This plate carries the customer's tool on the front of a pneumatic slide and joins two guide shafts to the piston rod. Datum: its rear face and the rod's axis, which is 25.4 mm above the machine's surface.
- Shafts 25.4 mm, 133.35 mm apart; they must neither turn nor pull out.
- Rod coupler: 25 mm flange whose front face is 12 mm ahead of the datum, then a 12 mm neck 7.3 mm long with two 1 mm thrust rings of 20 mm, a 21 x 4 washer and an M8 cap screw. The plate floats between the rings with 0.3 mm end play.
- Rod flats, 12 mm across, 2 to 7 mm ahead of the datum, to be reached by a wrench from below.
- Tool face: 3/8-16 on 76.2 x 31.75 mm, 10-32 on 38.1 x 15.9 mm, dowels of 5/16 and 3/16 inch midway.
- Loads: 879 N thrust, 1.1 kN in braking, 10 kg tool. 500 a year.

Milled from 6061-T6 bar, 190.5 x 38.1 x 48.8 mm. The height keeps the plate 1 mm clear of the machine's surface. The 38.1 mm thickness gives each shaft one and a half diameters of grip.

Each shaft bore has a slit 1 mm wide to the plate's end, and two 3/8-16 screws, threaded below the slit, close it. An 8 mm cross hole takes a spring pin as the positive hold. The slits are cut last, so that the bores are finished in a stiff plate.

A 27 mm recess, 13 mm deep, leaves a 5 mm web with a 13.5 mm hole for the coupler's neck. The 22.2 mm opening in front passes washer and screw. A slot 32 mm wide and 7.5 mm deep in the rear face, open at the underside, lets a thin wrench onto the flats. The wall outside the screw-head counterbores is only 1.25 mm.

The part in CadQuery (millimetres):

```python
"""Tool plate."""

import cadquery as cq

INCH = 25.4
BREAK, LEAD = 0.3, 0.5  # edge break and lead-in chamfer
UNC_3_8 = dict(d=3 / 8 * INCH, pitch=INCH / 16, drill=8)
UNF_10 = dict(d=0.19 * INCH, pitch=INCH / 32, drill=4.1)
SHAFT_D = INCH
SHAFT_PITCH = 5.25 * INCH
BODY_W = 7.5 * INCH
BODY_H = 2 * INCH
ROW_PITCH = 3 * INCH
PLATE_T, PLATE_H, PLATE_BREAK = 1.5 * INCH, BODY_H - 2, 0.4
SLIT = 1
CLAMP_SPAN, CLAMP_PITCH = 173, 0.75 * INCH
CLAMP_CLEAR, CLAMP_BORE, CLAMP_BORE_DEPTH = 10, 15, 10
PIN_D = 8
# across, high, thread, depth, drilled, dowel, dowel_depth
TOOL_PATTERNS = (
    (ROW_PITCH, 1.25 * INCH, UNC_3_8, 19, 24, 5 / 16 * INCH, 12),
    (1.5 * INCH, 0.625 * INCH, UNF_10, 10, 13, 3 / 16 * INCH, 8),
)
OPENING_D = 22.2
RECESS_D, RECESS_DEPTH, PLATE_WEB, PLATE_WEB_HOLE = 27, 13, 5, 13.5
WRENCH_SLOT_W, WRENCH_SLOT_DEPTH = 32, 7.5  # takes the head of a 12 mm open wrench


def pair(pitch, middle=0):
    return [middle - pitch / 2, middle + pitch / 2]


def grid(xs, ys):
    return [(x, y) for x in xs for y in ys]


SHAFTS = grid(pair(SHAFT_PITCH), [0])
CLAMPS = grid(pair(CLAMP_SPAN), pair(CLAMP_PITCH, -PLATE_T / 2))
PINS = grid(pair(SHAFT_PITCH), [-PLATE_T / 2])

rear = cq.Workplane(cq.Plane((0, 0, 0), (1, 0, 0), (0, 1, 0)))
front = cq.Workplane("XZ", origin=(0, -PLATE_T, 0))
top = cq.Workplane("XY", origin=(0, 0, PLATE_H / 2))

plate = (
    cq.Workplane("XY", origin=(0, -PLATE_T / 2, 0))
    .box(BODY_W, PLATE_T, PLATE_H)
    .edges()
    .chamfer(PLATE_BREAK)
)
# H7 bores for the h6 shafts
for face in (rear, front):
    plate = (
        plate.copyWorkplane(face)
        .pushPoints(SHAFTS)
        .cskHole(SHAFT_D, SHAFT_D + 2 * PLATE_BREAK, 90, PLATE_T)
    )
# A slot from the underside lets the wrench onto the rod's flats
for width, depth, taper in ((WRENCH_SLOT_W, WRENCH_SLOT_DEPTH, 0), (WRENCH_SLOT_W + 2 * PLATE_BREAK, PLATE_BREAK, 45)):
    plate = plate.cut(
        cq.Workplane("XZ")
        .center(0, -PLATE_H / 2)
        .slot2D(PLATE_H + width, width, 90)
        .extrude(depth, taper=taper)
    )
# The web that floats on the coupler
plate = (
    plate.copyWorkplane(rear)
    .pushPoints([(0, 0)])
    .cboreHole(PLATE_WEB_HOLE, RECESS_D, RECESS_DEPTH, PLATE_T)
    .edges(cq.selectors.NearestToPointSelector((0, -WRENCH_SLOT_DEPTH, 0)))
    .chamfer(LEAD)
)
# Tool face: central opening, 3/8-16 UNC and 10-32 UNF threads, and H7 dowel holes
plate = (
    plate.copyWorkplane(front)
    .pushPoints([(0, 0)])
    .cskHole(OPENING_D, OPENING_D + 2 * BREAK, 90, PLATE_T - RECESS_DEPTH - PLATE_WEB)
)
for across, high, thread, depth, drilled, dowel, dowel_depth in TOOL_PATTERNS:
    threads = grid(pair(across), pair(high))
    plate = (
        plate.copyWorkplane(front)
        .pushPoints(threads)
        .cskHole(thread["d"], thread["d"] + 2 * BREAK, 90, depth)
        .copyWorkplane(front)
        .pushPoints(threads)
        .hole(thread["drill"], drilled)
        .copyWorkplane(front)
        .pushPoints(grid(pair(across), [0]))
        .cskHole(dowel, dowel + 2 * BREAK, 90, dowel_depth)
    )
# Slit clamps, and a pin through each shaft
plate = (
    plate.copyWorkplane(top)
    .pushPoints(CLAMPS)
    .cboreHole(CLAMP_CLEAR, CLAMP_BORE, CLAMP_BORE_DEPTH, PLATE_H / 2)
    .copyWorkplane(top)
    .pushPoints(CLAMPS)
    .hole(UNC_3_8["d"], PLATE_H)
    .copyWorkplane(top)
    .pushPoints(PINS)
    .cskHole(PIN_D, PIN_D + 2 * LEAD, 90, PLATE_H)
)
plate = plate.cut(
    cq.Workplane("XY")
    .pushPoints(grid(pair(BODY_W), [0]))
    .box(BODY_W - SHAFT_PITCH, 2 * PLATE_T, SLIT)
)

result = plate
```
